- Carries a rotary table and turns it from a worm, 20:1. Datum: worm plane, z = 0.
- Worm: two starts, right-handed, normal module 0.6, 20°, pitch diameter 6, lead angle 11.5°, axis 15 mm away.
- Bearings: 20 x 32 x 7 from z = 9.5, taking all thrust; 12 x 21 x 5 from z = −12 to −7, radial only. It goes in from above through a 32 mm bore.
- Table: seats at z = 19.5, bore 20 mm; six M2.5 screws on a 12.5 circle, a 2.5 dowel 7.5 from the axis, midway between two of them.
- An M2.5 stop bolt at z = −4.7 points outward on the dowel's side, its tip 13.2 from the axis.
- A 6 mm air tube passes through.
- Loads: 0.22 N m at 70 rpm; 78 N sideways at z = 57; 78 N down, 74 N up.
- Play under 0.5°; 5 million swings, in grease.
- 1,500 a year.

Ratio and worm fix 40 teeth and a pitch diameter of 24.5 mm. That would put the centres at 15.25, so the teeth are shifted by −0.41 modules to reach 15.

The tooth force is small, about 20 N, but it slides for millions of swings. The shaft also needs hard journals. One piece in hardened 420 stainless does both: turned, hobbed, hardened, journals ground, teeth plated against galling.

The worm is too small for a hob of its own size. The wheel is hobbed as a helical gear, and a throat 0.01 mm deep is lapped in, so the flanks bear on a line about 0.8 mm long. Backlash of up to 0.06 mm gives 0.06/12.25 = 0.28° of play. Life is still to be tested.

The upper journal is 0.01 mm over size and grips its ring, above a 22 mm collar. The lower one is 0.01 under and slides, with 0.3 mm left above the ring, so it takes no thrust. The bore is 8 mm.

The part in CadQuery (millimetres):

```python
"""Worm wheel. Hollow output shaft and wheel in one."""

from math import acos, asin, atan, cos, degrees, pi, radians, sin, tan
import cadquery as cq

PITCH = {2: 0.4, 2.5: 0.45, 3: 0.5, 4: 0.7, 5: 0.8, 6: 1, 17: 1}  # ISO metric, coarse but for M17 x 1
TAP_DRILL = {2: 1.6, 2.5: 2.05, 3: 2.5, 4: 3.3, 5: 4.2, 6: 5.2, 17: 16}  # the M6 core also passes an M5 screw
LEAD_IN = 0.3
SLIP = 0.02  # taken off a shaft that slides into its seat
JOURNAL_PRESS = 0.01
JOURNAL_SLIP = 0.01  # g5: taken off the journal that floats in the 6801
RELIEF_W, RELIEF_DEEP = 0.8, 0.2  # grinding relief at a bearing shoulder
MAIN_BEARING = (20, 32, 7, 23.8)  # 6804
LOWER_BEARING = (12, 21, 5, 14.9)  # 6801
MAIN_BEARING_Z, LOWER_BEARING_Z = 25.5, 4  # lower faces
END_FLOAT = 0.3  # between the wheel's foot and the 6801, so that only the 6804 takes thrust
MAIN_BEARING_TOP = MAIN_BEARING_Z + MAIN_BEARING[2]
LOWER_BEARING_TOP = LOWER_BEARING_Z + LOWER_BEARING[2]
WORM_Y, WORM_Z = 15, 16
TABLE_Z = 42
RECESS_DEEP = 4
HOLLOW_D = 8
TABLE_WEB = 2.5
HUB_SCREW = 2.5
HUB_CIRCLE = 12.5
HUB_SCREWS = 6
HUB_ANGLE = 30
HUB_SCREW_DEEP = 6.3
DOWEL_L = 6
DOWEL_PROUD = 1.5
DOWEL_AT = (7.5, 0)
DOWEL_PRESS_D = 2.48
DOWEL_PILOT_D = 2.3
WHEEL_TOP = TABLE_Z - RECESS_DEEP - TABLE_WEB
MODULE, WHEEL_TEETH, STARTS, PRESSURE_ANGLE = 0.6, 40, 2, 20
HOB_BACKLASH, THROAT_DEEP = 0.06, 0.01
WORM_PITCH_D = 6
LEAD_ANGLE = degrees(asin(STARTS * MODULE / WORM_PITCH_D))
WHEEL_PITCH_D = MODULE * WHEEL_TEETH / cos(radians(LEAD_ANGLE))
WHEEL_SHIFT = (WORM_Y - (WORM_PITCH_D + WHEEL_PITCH_D) / 2) / MODULE
WHEEL_TIP_D, WHEEL_ROOT_D = (WHEEL_PITCH_D + 2 * MODULE * (WHEEL_SHIFT + height) for height in (1, -1.25))
WORM_PITCH = pi * WHEEL_PITCH_D / WHEEL_TEETH
FLANK_SLOPE = tan(radians(PRESSURE_ANGLE)) / cos(radians(LEAD_ANGLE))  # in a plane through the worm's axis
WORM_GAP = WORM_PITCH / 2 - 2.5 * MODULE * FLANK_SLOPE  # width of the thread's root
THROAT_R = WORM_PITCH_D / 2 / sin(radians(PRESSURE_ANGLE))  # the curve of the worm's flank, along a tooth of the wheel
WHEEL_W, WHEEL_NECK_D, WHEEL_FOOT_D = 4, 17.5, 17
WHEEL_COLLAR_D, WHEEL_COLLAR_H, WHEEL_COLLAR_CHAMFER = 22, 0.8, 0.6
ORIGIN_BOLT = 2.5
ORIGIN_BOLT_Z = 11.3


def polar(radius, angle):
    return radius * cos(radians(angle)), radius * sin(radians(angle))


def chamfered(corners):
    """The (diameter, z) points of a closed half section, from corners (diameter, z) or (diameter, z, chamfer)."""
    points = []
    for before, (d, z, *size), after in zip([corners[-1], *corners], corners, [*corners[1:], corners[0]]):
        for other in (before, after) if size else ():
            way = cq.Vector((other[0] - d) / 2, other[1] - z, 0).normalized() * size[0]
            points.append((d + 2 * way.x, z + way.y))
        if not size:
            points.append((d, z))
    return points


def half_section(corners):
    """The sketch that a turned piece is revolved from."""
    return cq.Workplane("XZ").polyline([(d / 2, z) for d, z in chamfered(corners)]).close()


def drilled_depth(thread, depth):
    return depth + 2 * PITCH[thread]


def wheel_section():
    """z = 0 is the plane of the worm."""
    top, ring, seat, foot, end = (z - WORM_Z for z in (WHEEL_TOP, MAIN_BEARING_TOP, MAIN_BEARING_Z, LOWER_BEARING_TOP + END_FLOAT, LOWER_BEARING_Z))
    main, lower = MAIN_BEARING[0], LOWER_BEARING[0]
    tight, free = main + JOURNAL_PRESS, lower - JOURNAL_SLIP
    return [(HOLLOW_D, top), (main - SLIP, top, 0.5), (main - SLIP, ring), (tight, ring), (tight, seat + RELIEF_W), (main - 2 * RELIEF_DEEP, seat + RELIEF_W),
            (main - 2 * RELIEF_DEEP, seat), (WHEEL_COLLAR_D, seat), (WHEEL_COLLAR_D, seat - WHEEL_COLLAR_H, WHEEL_COLLAR_CHAMFER), (WHEEL_NECK_D, seat - WHEEL_COLLAR_H),
            (WHEEL_NECK_D, WHEEL_W / 2), (WHEEL_TIP_D, WHEEL_W / 2), (WHEEL_TIP_D, -WHEEL_W / 2, LEAD_IN), (WHEEL_FOOT_D, -WHEEL_W / 2), (WHEEL_FOOT_D, foot),
            (lower - 2 * RELIEF_DEEP, foot), (lower - 2 * RELIEF_DEEP, foot - RELIEF_W), (free, foot - RELIEF_W), (free, end, 0.5), (HOLLOW_D, end, LEAD_IN)]


def gap_section(z):
    """One involute tooth gap at height z: turned along the helix, and wider where the throat hollows its flanks."""
    pitch_r, alpha = WHEEL_PITCH_D / 2, atan(FLANK_SLOPE)
    twist, throat = z * tan(radians(LEAD_ANGLE)) / pitch_r, max(THROAT_DEEP - z**2 / (2 * THROAT_R), 0)  # alike from root to tip
    half = WORM_PITCH / 4 - WHEEL_SHIFT * MODULE * FLANK_SLOPE + HOB_BACKLASH / 2 + throat

    def flank(side, r):
        roll = acos(min(pitch_r * cos(alpha) / r, 1))
        return polar(r, degrees(twist + side * (half / pitch_r + tan(roll) - roll - tan(alpha) + alpha)))

    def root(side):
        return polar(WHEEL_ROOT_D / 2, degrees(twist + side * (WORM_GAP + HOB_BACKLASH) / 2 / pitch_r))

    left, right = ([root(side), *(flank(side, (WHEEL_ROOT_D + k * MODULE) / 2) for k in range(1, 6))] for side in (-1, 1))
    return (
        cq.Workplane("XY", origin=(0, 0, z))
        .moveTo(*right[0])
        .lineTo(*left[0])
        .spline(left[1:], includeCurrent=True)
        .lineTo(*right[-1])
        .spline(right[-2::-1], includeCurrent=True)
        .close()
        .val()
    )


def tooth_gap(steps=6):
    return cq.Solid.makeLoft([gap_section(k * WHEEL_W / 2 / steps) for k in range(-steps - 1, steps + 2)])


gap = tooth_gap()
gaps = (
    cq.Workplane("XY")
    .polarArray(0, 180 / WHEEL_TEETH, 360, WHEEL_TEETH)
    .eachpoint(lambda place: gap.moved(place))
)
origin_bolt = (
    cq.Workplane("YZ", origin=(0, 0, ORIGIN_BOLT_Z - WORM_Z))
    .circle(ORIGIN_BOLT / 2)
    .extrude(WHEEL_FOOT_D / 2)
)

wheel = (
    half_section(wheel_section())
    .revolve(360, (0, 0, 0), (0, 1, 0))
    .copyWorkplane(cq.Workplane("XY", origin=(0, 0, WHEEL_TOP - WORM_Z)))
    .polarArray(HUB_CIRCLE / 2, HUB_ANGLE, 360, HUB_SCREWS)
    .hole(HUB_SCREW, HUB_SCREW_DEEP)
    .polarArray(HUB_CIRCLE / 2, HUB_ANGLE, 360, HUB_SCREWS)
    .hole(TAP_DRILL[HUB_SCREW], drilled_depth(HUB_SCREW, HUB_SCREW_DEEP))
    .pushPoints([DOWEL_AT])
    .hole(DOWEL_PRESS_D, DOWEL_L - DOWEL_PROUD)
    .pushPoints([DOWEL_AT])
    .hole(DOWEL_PILOT_D, DOWEL_L - DOWEL_PROUD + 0.6)
    .cut(origin_bolt)
    .cut(gaps)
)

result = wheel
```
